A small gas stove needs the top of its burner head, where the flames stand. Measure heights from the upper face of the bowl's rim.

1. Heat: 1,100 to 1,400 W of premixed butane-propane and air.
2. Bowl: flat rim 39.4 mm across and 0.5 thick, in stainless sheet. The joint must be permanent and hold in the mixture.
3. A woven gauze ring 0.2 mm thick, formed to suit, stands inside, behind the ports.
4. Pots stand at 16.6, and flames need room to spread below them.
5. Pot supports can swing in to a radius of 15 mm at heights above 10.
6. The flames must light round from a single match.
7. It reaches about 500 °C and gets wet with spilt food.
8. 200,000 a year.

Stainless 304, 0.5 mm thick, stands the heat and can be drawn. The cap is blanked, drawn in two steps and then pierced, so that drawing does not distort the ports.

Ninety slots, each 2 x 1.4 mm, give 214 mm², so 1,100 to 1,400 W loads them at 5.1 to 6.5 W/mm². They lie in three staggered rows close together, which lets flame pass from one to the next; the top row still keeps 2 mm of metal between slots.

The ports sit in a wall that leans 25° from upright. Flames therefore leave outward and slightly up, and spread under the pot. The top is flat and closed at 8.2 mm, which leaves 8.4 mm to the pot and clears the swung-in supports.

A flange lies on the bowl's rim, and the lip below it is curled under the bowl's edge by about 0.55 mm. That closes the head without welding and traps the gauze.

The model, in FreeCAD:

```python
"""Burner cap as fitted, with its lip curled. The upper face of the bowl's rim is at z = 71.3."""

from math import radians, sin, tan
import FreeCAD as App
import Part
from FreeCAD import Vector

sheet, cap_z, cap_r, cap_slope, rim_r, rim_z = 0.5, 79.5, 15.3, 25, 20.6, 71.8
ports, port_w, port_l, port_zs = 30, 1.4, 2, (77.1, 75.15, 73.2)


def pressing(points, radii, t):
    """A round shell of sheet t thick about a middle line."""
    pts = [Vector(x, 0, z) for x, z in points]

    # points along the middle line with its direction there: both ends, and three for each bend
    stations = [(pts[0], (pts[1] - pts[0]).normalize())]
    for before, corner, after, r in zip(pts, pts[1:], pts[2:], radii):
        a, b = (before - corner).normalize(), (after - corner).normalize()
        half = a.getAngle(b) / 2
        inward = (a + b).normalize()
        stations += [
            (corner + a * (r / tan(half)), a * -1),
            (corner + inward * (r / sin(half) - r), (b - a).normalize()),
            (corner + b * (r / tan(half)), b),
        ]
    stations.append((pts[-1], (pts[-1] - pts[-2]).normalize()))

    upper = [p + Vector(-d.z, 0, d.x) * (t / 2) for p, d in stations]
    lower = [p - Vector(-d.z, 0, d.x) * (t / 2) for p, d in stations]

    edges = []
    for side, following in ((upper, lower[-1]), (lower[::-1], upper[0])):
        for i in range(1, len(side) - 1, 3):
            edges.append(Part.makeLine(side[i - 1], side[i]))
            edges.append(Part.Arc(side[i], side[i + 1], side[i + 2]).toShape())
        edges.append(Part.makeLine(side[-2], side[-1]))
        edges.append(Part.makeLine(side[-1], following))
    profile = Part.Face(Part.Wire(edges))
    return profile.revolve(Vector(0, 0, 0), Vector(0, 0, 1), 360)


def wall_r(z):
    """Radius of the middle of the cap's sloping wall."""
    return cap_r + (cap_z - sheet / 2 - z) * tan(radians(cap_slope))


def on_wall(z, angle):
    """A place on the cap's wall: z points out of it, x down its slope."""
    return (
        App.Placement(Vector(0, 0, 0), App.Rotation(Vector(0, 0, 1), angle))
        * App.Placement(Vector(wall_r(z), 0, z), App.Rotation(Vector(0, 1, 0), 90 - cap_slope))
    )


def make_port():
    """A round-ended slot along x, 1 to each side of the XY plane."""
    x, r = (port_l - port_w) / 2, port_w / 2
    outline = Part.Wire([
        Part.makeLine(Vector(-x, -r, -1), Vector(x, -r, -1)),
        Part.Arc(Vector(x, -r, -1), Vector(x + r, 0, -1), Vector(x, r, -1)).toShape(),
        Part.makeLine(Vector(x, r, -1), Vector(-x, r, -1)),
        Part.Arc(Vector(-x, r, -1), Vector(-x - r, 0, -1), Vector(-x, -r, -1)).toShape(),
    ])
    return Part.Face(outline).extrude(Vector(0, 0, 2))


flange_z, hem_r = rim_z - sheet / 2, rim_r - sheet / 2
cap_line = [(0, cap_z - sheet / 2), (cap_r, cap_z - sheet / 2), (wall_r(flange_z), flange_z), (hem_r, flange_z)]
cap_radii, hem_l = (1.6, 0.9, 0.49), 1.2
hem = [(hem_r, flange_z - 2 * sheet), (hem_r - hem_l, flange_z - 2 * sheet)]  # curled under the bowl
port_places = [on_wall(z, (k + (row + 1) % 2 / 2) * 360 / ports) for row, z in enumerate(port_zs) for k in range(ports)]

cap = pressing([*cap_line, *hem], (*cap_radii, cap_radii[-1]), sheet)
port = make_port()
slots = []
for place in port_places:
    slot = port.copy()
    slot.Placement = place
    slots.append(slot)

result = cap.cut(slots)
Part.show(result)
```
